On a quadcopter's laminate deck, one M3 x 14 button screw clamps each arm where it leaves the deck. This washer goes under the screw's head, which is 5.7 across and 1.65 high, and passes up to 130 N of thrust reaction into a fairly soft surface. The nut's far face lies 12.5 mm below the deck's top. Three insulated motor leads arch over the spot, about 4 mm above the deck, and must not be cut. There is 9 mm of deck round the screw's centre. Needed: 2,000 a year.

A bare button head bears on about 17 mm² of laminate round a 3.2 hole. A washer 12 across bears on π/4 × (12² − 3.2²) = 105 mm², so 130 N becomes 1.2 MPa, and it stays inside the 9 mm of deck.

The floor under the head is 1.5 thick. That puts the end of the 14 mm screw level with the nut's far face, so every thread of the nut is used. The head sinks into a 6.2 recess, 1.8 deep, and its top ends 3.15 above the deck, under the leads. The outside is domed from a 0.6 rim up to 3.3, so a lead that sags onto its flank meets a curve. A washer only 2.4 high would leave the head standing 0.75 above it, with the edge of its socket on top, and only the leads' arch to keep them off it. At 3.3 the washer stands 0.15 above the head, so a lead that sags further in lies across the recess's mouth and not on the socket. A square mouth would be a corner under that lead, so it is rounded to 0.2. About 0.7 is left between the washer and the leads' arch. It is turned from 6061 bar and parted off, then tumbled to take off burrs.

The model, in build123d:

```python
"""Dome washer."""

from build123d import *

M3_CLEAR = 3.2
DOME_D, DOME_H, DOME_SEAT_D, DOME_FLOOR = 12, 3.3, 6.2, 1.5  # it stands 0.15 above the screw's head
DOME_RIM, DOME_TOP_D, DOME_R, DOME_MOUTH_R = 0.6, 7.2, 3.5, 0.2

with BuildPart() as washer:
    with BuildSketch(Plane.XZ):
        with BuildLine():
            Polyline((DOME_D / 2, DOME_RIM), (DOME_D / 2, 0), (M3_CLEAR / 2, 0), (M3_CLEAR / 2, DOME_FLOOR), (DOME_SEAT_D / 2, DOME_FLOOR), (DOME_SEAT_D / 2, DOME_H), (DOME_TOP_D / 2, DOME_H))
            RadiusArc((DOME_TOP_D / 2, DOME_H), (DOME_D / 2, DOME_RIM), DOME_R)
        make_face()
    revolve(axis=Axis.Z)
    # The recess's mouth, where a sagging lead may lie
    fillet(washer.edges().filter_by(GeomType.CIRCLE).group_by(Axis.Z)[-1].sort_by(SortBy.RADIUS)[0], DOME_MOUTH_R)

result = washer.part
```
